Guests tap a code on a touch display in the sloping black top of a robot, and some lean on it with a palm, about 100 N. This part frames the display and carries it. Heights count from the top's face, positions from the screen's centre. The glass is 172 × 94 mm and ends 8 mm up; round it a shoulder of 186 × 110 mm lies 4 mm up, under a foam seal squeezed to 1 mm. The display's four ears, 1.5 mm thick, for 2.9 × 9.5 mm tapping screws from below, face up at 4 mm below the face, 38 mm along the short side and 100 mm along the long side from the centre. The top has an opening of 116 × 216 mm, and a ring groove 0.8 mm deep, 296.8 to 305.2 mm across, centred 17 mm behind. Drinks get spilled here. Annual quantity: 2,000.

Glass and frame should end level, so that spills run off and a cloth meets no step. The pad is therefore a disc 304 mm across and 8 mm high, with its edge rounded by 5 mm. The window leaves 0.3 mm round the glass.

The foam's top is 5 mm up, which fixes the disc at 3 mm thick. Two ribs, 9 mm deep, run along the window's long edges just outside the display. They stiffen the 3 mm wall there, so that it stays down on the seal between the screws.

Four bosses reach down to the ears. The screws bite about 8 mm deep, and a palm's 100 N pulls each with some 25 N at the glass's centre. At a corner of the glass it pulls the nearest with up to 100 / 4 × (1 + 47/38 + 86/100) = 77 N. Over 8 mm of thread that is about 1 N/mm² in shear, which polycarbonate bears easily. The disc's rim stands in the groove, where a bead of silicone seals and holds it without visible screws.

I mould it in smoked polycarbonate from a polished tool. It is tough enough for leaning guests and tapping screws, and its gloss matches the glass.

The model, in build123d:

```python
"""Screen pad. z = 0 is the top's face; the screen's centre lies at x = -41, y = 0, and +x points to the back."""

import math
from build123d import *

WALL = 3
RIB = 1.8
SEAM = 0.6
PAD_X, PAD_D, PAD_H, PAD_SINK = -24, 304, 8, 0.8
SCREEN_X, SCREEN_W, SCREEN_H = -41, 172, 94
DISPLAY_W, DISPLAY_H, DISPLAY_EAR_Z = 186, 110, -4
DISPLAY_SCREWS = [(SCREEN_X + x, y) for x in (-38, 38) for y in (-100, 100)]


def tan(degrees):
    return math.tan(math.radians(degrees))


def outline(corners, closed=True):
    """A wire through corners (u, v), or (u, v, radius) where the corner is rounded."""
    points, ends, edges = [Vector(c[0], c[1]) for c in corners], [], []
    for k, (point, corner) in enumerate(zip(points, corners)):
        if len(corner) == 2:
            ends.append((point, None, point))
            continue
        back, on = ((points[i % len(points)] - point).normalized() for i in (k - 1, k + 1))
        half, radius = math.radians(back.get_angle(on)) / 2, corner[2]
        leg = radius / math.tan(half)
        ends.append((point + back * leg, point + (back + on).normalized() * (radius / math.sin(half) - radius), point + on * leg))
    for k, (start, middle, stop) in enumerate(ends):
        following = ends[(k + 1) % len(ends)][0]
        if middle is not None:
            edges.append(Edge.make_three_point_arc(start, middle, stop))
        if (closed or k < len(ends) - 1) and (following - stop).length > 1e-6:
            edges.append(Edge.make_line(stop, following))
    return Wire(edges)


def oblong(length, width, radius, centre=(0, 0)):
    return [(centre[0] + i * length / 2, centre[1] + j * width / 2, radius)[:3 if radius else 2] for i, j in ((-1, -1), (1, -1), (1, 1), (-1, 1))]


def prism(shape, start, stop, draft=0, plane=Plane.XY):
    """Corners or a face, extruded from one height over the plane to another, narrowing by the draft."""
    face = shape if isinstance(shape, Face) else Face(outline(shape))
    face, way = face if face.normal_at().Z > 0 else -face, (0, 0, abs(stop - start))
    solid = Solid.extrude_taper(face, way, draft) if draft else Solid.extrude(face, way)
    return plane.location * Pos(0, 0, start) * (solid if stop > start else solid.mirror(Plane.XY))


def turned(rows, angle=360):
    """Rows (radius, z), revolved about z; a sector lies evenly about +x."""
    solid = Solid.revolve(Plane.XZ * Face(outline(rows)), angle, Axis.Z)
    return solid if angle == 360 else solid.rotate(Axis.Z, -angle / 2)


def peg(d, start, stop, draft=0):
    """A round boss or pin along z, d across at its start; a negative draft widens it."""
    return turned([(0, start), (d / 2, start), (d / 2 - abs(stop - start) * tan(draft), stop), (0, stop)])


r, under = PAD_D / 2, PAD_H - WALL
with BuildPart() as pad:
    with Locations((PAD_X, 0)):
        add(turned([(0, PAD_H), (r - 0.16, PAD_H, 5), (r, -PAD_SINK), (r - WALL, -PAD_SINK), (r - WALL - 0.3, under, 2), (0, under)]))
    add(prism(oblong(SCREEN_H + SEAM, SCREEN_W + SEAM, 2, (SCREEN_X, 0)), under, PAD_H), mode=Mode.SUBTRACT)
    with Locations((SCREEN_X, 0)), GridLocations(DISPLAY_H + RIB + SEAM, 0, 2, 1):  # ribs keep the window's long edges down on the gasket
        add(prism(oblong(RIB, DISPLAY_W + 10, 0), under, DISPLAY_EAR_Z, 0.55))
    with Locations(*DISPLAY_SCREWS):
        add(peg(6.4, under, DISPLAY_EAR_Z, 0.5))
        add(peg(2.4, DISPLAY_EAR_Z, under + 0.5, 0.55), mode=Mode.SUBTRACT)

result = pad.part
```
